This end plate supports the free end of a ball screw on a linear axis. Heights are from the bed, depths from the plate's inner face.

The screw's axis is at 115.5. It carries a 6203 bearing, 40 x 12, flush with the inner face, with a circlip behind it to depth 13.1; the shaft ends at 14.5. The bearing must slide as the screw warms and takes no thrust. A cover 124 x 60 x 5, corners R8, centred at 112, lies flush outside on M6 screws at y ±50, heights 94 and 126.

The beam is 180 wide, its milled top at 90, with M8 threads 24 deep at y ±67.5, heights 22.5 and 67.5. A top groove at y -67.5, 23.1 wide and 2 deep, gives the sideways position by its outer wall. Two M6 bumpers, studs 10 long, sit at y ±67.5, height 139. Bellows need M4 at y ±83 and ±32.5, height 142, and y ±84.5, height 99.5. We build 200 a year.

The depths add up to the thickness: 12 for the bearing, 3 for circlip and shaft end, and 5 for the cover make 20. The bore is H7 and runs straight through to the cover's recess, so nothing stops the outer ring from sliding.

Height comes from the beam. The inner face is rebated 2, and the ledge that remains rests on the milled top at 90. Under it a tongue 23 wide and 1.8 high enters the groove and bears on its outer wall. Ledge, tongue and bore are milled in one set-up in 6061-T6, so no dowels are needed. The foot stays 0.3 off the bed, so the ledge alone carries.

The M8 heads are sunk 8.5, and screws 30 long then reach 20.5 into the beam. The cover's recess is 0.5 larger all round, since a laser-cut edge needn't locate.

The model, in build123d:

```python
"""Far plate. x runs against the brief's y: the tongue for the groove at y -67.5 lies at x 67.5."""

import math
from build123d import *

WIDTH = 180
AXIS_Z = 115.5  # height of the screw
GRID = 45  # pitch of the beam's slots and cores
BEAM_H = 2 * GRID
RAIL_Y = 1.5 * GRID
GAP = 0.3  # beside a milled edge that doesn't locate
LASER_GAP = 0.5  # beside a laser-cut one
PITCH = {4: 0.7, 5: 0.8, 6: 1, 8: 1.25}
TAP_DRILL = {4: 3.3, 5: 4.2, 6: 5, 8: 6.8}
CLEARANCE = {4: 4.5, 5: 5.5, 6: 6.6, 8: 9}
COUNTERBORE = {4: 8, 6: 11, 8: 14}
CHIP_ROOM = 2.5  # pitches drilled beyond a blind thread
DRILL_POINT = 140
LEAD_IN = 0.5
FAR_T = 20
PLATE_H = 149
PLATE_TOP_R, PLATE_FOOT_R = 4, 1
HUMP_R, HUMP_BLEND = 55, 40
REBATE = 2  # takes the beam's end, and leaves a ledge over its milled top
FAR_LEDGE = BEAM_H  # rests on the beam, and sets the floating bearing's height
TONGUE_H = 1.8  # a tongue under the ledge enters the master rail's groove and sets the screw sideways
TONGUE_RELIEF, LEDGE_LEAD_IN = 3, 0.3  # the cutter runs out on each side of the tongue
PLATE_SINK = 8.5  # counterbores of the M8 screws
BUMPER_D = 20
BUMPER_Z = PLATE_H - BUMPER_D / 2
BUMPER_TAP = 12
BUMPER_PLACES = [(s * RAIL_Y, BUMPER_Z) for s in (-1, 1)]
BELLOWS_OUTER = [(s * y, z) for s in (-1, 1) for y, z in ((83, 142), (84.5, 99.5))]
BELLOWS_INNER = [(s * 32.5, 142) for s in (-1, 1)]
BELLOWS_TAP = 10
COVER_SCREWS = [(s * 50, z) for s in (-1, 1) for z in (94, 126)]
COVER_W, COVER_H, COVER_T, COVER_R, COVER_Z = 124, 60, 5, 8, 112
SLOT_Z = [k * GRID for k in (0.5, 1.5)]
SCREW_CORES = [(s * RAIL_Y, z) for s in (-1, 1) for z in SLOT_Z]
RAIL_W = 23
TONGUE_W = RAIL_W  # it bears on the same wall as the rail
BEARING_D = 40
DOWN = (Align.CENTER, Align.CENTER, Align.MAX)


def at_height(places, z):
    return [(x, y, z) for x, y in places]


def point_length(d, angle=DRILL_POINT):
    return d / 2 / math.tan(math.radians(angle / 2))


def pilot_depth(size, depth):
    return depth + CHIP_ROOM * PITCH[size]


def drilled_hole(d, depth, angle=DRILL_POINT):
    Cylinder(d / 2, depth, align=DOWN, mode=Mode.SUBTRACT)
    with Locations((0, 0, -depth)):
        Cone(0, d / 2, point_length(d, angle), align=DOWN, mode=Mode.SUBTRACT)


def tapped_hole(size, depth, angle=DRILL_POINT):
    Cylinder(size / 2, depth, align=DOWN, mode=Mode.SUBTRACT)
    drilled_hole(TAP_DRILL[size], pilot_depth(size, depth), angle)


def lead_in(d):
    Cone(d / 2 - LEAD_IN, d / 2 + LEAD_IN, 2 * LEAD_IN, align=DOWN, mode=Mode.SUBTRACT)


def bored_hole(d, depth):
    Cylinder(d / 2, depth, align=DOWN, mode=Mode.SUBTRACT)
    lead_in(d)


def pocket(plane, outline, depth):
    """The room of a pocket under the plane, with a lead-in at its mouth."""
    with BuildPart(mode=Mode.PRIVATE) as room:
        with BuildSketch(plane):
            add(outline)
        extrude(amount=-depth)
        with BuildSketch(plane):
            add(outline)
            offset(amount=LEAD_IN)
        extrude(amount=-LEAD_IN, taper=45)
    return room.part


def plate_outline(hump):
    with BuildSketch(mode=Mode.PRIVATE) as outline:
        with Locations((0, GAP)):  # the beam alone rests on the machine's bed
            Rectangle(WIDTH, PLATE_H - GAP, align=(Align.CENTER, Align.MIN))
        fillet(outline.vertices().group_by(Axis.Y)[-1], PLATE_TOP_R)
        fillet(outline.vertices().group_by(Axis.Y)[0], PLATE_FOOT_R)
        if hump:
            with Locations((0, AXIS_Z)):
                Circle(HUMP_R)
            fillet(outline.vertices().filter_by(lambda v: abs(v.Y - PLATE_H) < 0.01 and abs(v.X) < HUMP_R), HUMP_BLEND)
    return outline.sketch


def end_plate(thickness, hump, tongue_x, ledge):
    """What both end plates have. The outer face lies on z = 0, y is the height."""
    with BuildPart() as plate:
        extrude(plate_outline(hump), amount=thickness)
        with BuildSketch(Plane.XY.offset(thickness)):
            Rectangle(WIDTH, ledge, align=(Align.CENTER, Align.MIN))
            with Locations((tongue_x, ledge)):
                Rectangle(TONGUE_W, TONGUE_H, align=(Align.CENTER, Align.MAX), mode=Mode.SUBTRACT)
                with GridLocations(TONGUE_W + TONGUE_RELIEF, 1, 2, 1):
                    Circle(TONGUE_RELIEF / 2)
        extrude(amount=-REBATE, mode=Mode.SUBTRACT)
        chamfer(plate.edges().group_by(Axis.Z)[-1].filter_by_position(Axis.Y, 0, ledge + TONGUE_RELIEF), LEDGE_LEAD_IN)
        with Locations(*[Plane((x, y, 0), z_dir=(0, 0, -1)) for x, y in SCREW_CORES]):
            CounterBoreHole(CLEARANCE[8] / 2, COUNTERBORE[8] / 2, PLATE_SINK)
        with Locations(*at_height(BUMPER_PLACES, thickness)):
            tapped_hole(6, BUMPER_TAP)
        with Locations(*at_height(BELLOWS_OUTER, thickness)):
            tapped_hole(4, BELLOWS_TAP)
    return plate.part


def cover_outline(play=0):
    with BuildSketch(mode=Mode.PRIVATE) as outline:
        RectangleRounded(COVER_W + 2 * play, COVER_H + 2 * play, COVER_R + play)
    return outline.sketch


with BuildPart() as plate:
    add(end_plate(FAR_T, hump=False, tongue_x=RAIL_Y, ledge=FAR_LEDGE))
    add(pocket(Plane((0, COVER_Z, 0), x_dir=(1, 0, 0), z_dir=(0, 0, -1)), cover_outline(LASER_GAP), COVER_T), mode=Mode.SUBTRACT)
    with Locations(Plane((0, AXIS_Z, COVER_T), z_dir=(0, 0, -1))):
        bored_hole(BEARING_D, FAR_T)  # H7: the outer ring slides as the screw warms
    with Locations(*COVER_SCREWS):
        Hole(6 / 2)
    with Locations(*at_height(BELLOWS_INNER, FAR_T)):
        tapped_hole(4, BELLOWS_TAP)

result = plate.part
```
